A walking robot's knee is driven from its inner side; this part links the shin to a plain bearing on the outer side, so that the joint doesn't hang on the servo alone. Seen from the side with the ankle pitch axis as datum (y back, z up), a bush of 4.94 mm diameter sits at y 17.1, z 74.1, and the shin offers a flat pad with M2 screws at (−9.1, 60.0) and (−16.1, 47.8) and threaded holes for M2 struts at (5.1, 54.5) and (−7.8, 44.2). A pulley with its belt, 18 mm across, turns at (10.8, 40.4) and must stay clear, the thigh's wall passes 2 mm inside the pad's face, and on one leg the robot's whole weight of 17 N may rest here, before shocks; four a year.

The bearing and the pad can be joined in one plane, so the arm is a flat 1 mm plate of 5052-H32, laser cut with no bends. Being flat, the same piece turns over for the other leg.

Its outline is drawn taut round five circles. The eye has a 5 mm radius and a 5 mm hole, which leaves 2.5 mm of metal round the bush. The hole has only 0.06 mm of play on the bush, finer than the laser surely holds, so it is cut to 4.8 mm and reamed to 5 mm. The four fixing points have a 3 mm radius. The wide foot that results loads the sheet in its own plane, where it is stiff. At 17 N the bush presses on the eye with 17 / (5 × 1) = 3.4 MPa, so shocks have plenty in hand.

The edge between the two strut holes passes about 11.5 mm from the pulley's centre, about 2.5 mm clear of the belt. All four fixings go through 2.2 mm holes, so screws and struts clamp the arm on the pad. Lying on the pad's outer face, the arm also keeps the 2 mm gap to the thigh.

The part in FreeCAD (millimetres):

```python
"""Knee arm."""

import math
import FreeCAD as App
import Part
from FreeCAD import Vector

T = 1
CLEAR = 2.2
PIVOT_D = 5


def polar(r, angle, about=(0, 0)):
    return (about[0] + r * math.cos(math.radians(angle)), about[1] + r * math.sin(math.radians(angle)))


def grid(xs, ys):
    return [(x, y) for x in xs for y in ys]


def pair(half, middle=0):
    return (middle - half, middle + half)


LEG_LENGTH, LEG_WIDTH, LEG_NOSE = 39, 19, 9.5  # nose: output axis to the near end
POST_IN = 2.5
LINK_L = 76  # thigh and shin
LEAN = 13  # of a link's front wall against the link
BELT_PITCH = 3
BELT_TEETH = 45
BELT_BACK = 0.9
PULLEY_TEETH = 17
PITCH_R = PULLEY_TEETH * BELT_PITCH / (2 * math.pi)
ROLLER = (4, 13, 5)
BELT_KINK = 7.5
KINK, KINK_R = math.radians(BELT_KINK), PITCH_R + BELT_BACK + ROLLER[1] / 2
BELT_C = ((BELT_TEETH - PULLEY_TEETH) * BELT_PITCH + 2 * KINK_R * (math.tan(KINK) - KINK)) / (1 + 1 / math.cos(KINK))
BELT_ANGLE = 15  # of the belt against the front wall
STRUT_R = 3
STRUT_AT = [(12, -9.3), (18, 6)]
EYE_R = 6.5
SHIN_DRIVE = polar(BELT_C, 90 - BELT_ANGLE)  # (y, z) from the ankle pitch axis
SHIN_KNEE = polar(LINK_L, 90 - LEAN)
ANKLE_TURN = 150  # the way of the ankle servo's far end


def lobes(x, *rounds):
    """A face at x with its outline drawn taut, anticlockwise, round circles (y, z, radius)."""
    rounds = list(rounds)
    runs = []
    for a, b in zip(rounds, rounds[1:] + rounds[:1]):
        out = math.degrees(math.atan2(b[1] - a[1], b[0] - a[0]) - math.acos((a[2] - b[2]) / math.dist(a[:2], b[:2])))
        runs.append((polar(a[2], out, a), polar(b[2], out, b), out))
    edges = []
    for centre, before, after in zip(rounds, runs[-1:] + runs[:-1], runs):
        middle = polar(centre[2], before[2] + (after[2] - before[2]) % 360 / 2, centre)
        edges.append(Part.Arc(Vector(x, *before[1]), Vector(x, *middle), Vector(x, *after[0])).toShape())
        edges.append(Part.LineSegment(Vector(x, *after[0]), Vector(x, *after[1])).toShape())
    return Part.Face(Part.Wire(edges))


def holes(x, d, *points):
    """Drills through a wall that lies from x to x + T."""
    return [Part.makeCylinder(d / 2, T, Vector(x, *p), Vector(1, 0, 0)) for p in points]


def along(origin, angle, ahead, aside=0):
    """The point so far ahead of origin at this angle, and aside to its left."""
    return polar(aside, angle + 90, polar(ahead, angle, origin))


def ankle(ahead, aside=0):
    """A shin point (y, z) along the ankle servo; aside is downward."""
    return along(SHIN_DRIVE, ANKLE_TURN, ahead, aside)


def on_servo(place, points):
    """The points (aside, ahead) of a leg servo in its link; place is the function that lays them out, here ankle."""
    return [place(ahead, aside) for aside, ahead in points]


FAR_POSTS = grid(pair(LEG_WIDTH / 2 - POST_IN), [LEG_LENGTH - LEG_NOSE - POST_IN])
PAD_SCREWS = on_servo(ankle, FAR_POSTS)
SHIN_STRUTS = [ankle(*p) for p in STRUT_AT]

outline = lobes(-T / 2, (*SHIN_KNEE, EYE_R - 1.5), *[(*p, STRUT_R) for p in (*PAD_SCREWS, *SHIN_STRUTS[::-1])])
arm = outline.extrude(Vector(T, 0, 0))
arm = arm.cut(holes(-T / 2, PIVOT_D, SHIN_KNEE) + holes(-T / 2, CLEAR, *PAD_SCREWS, *SHIN_STRUTS))

result = arm
Part.show(result)
```
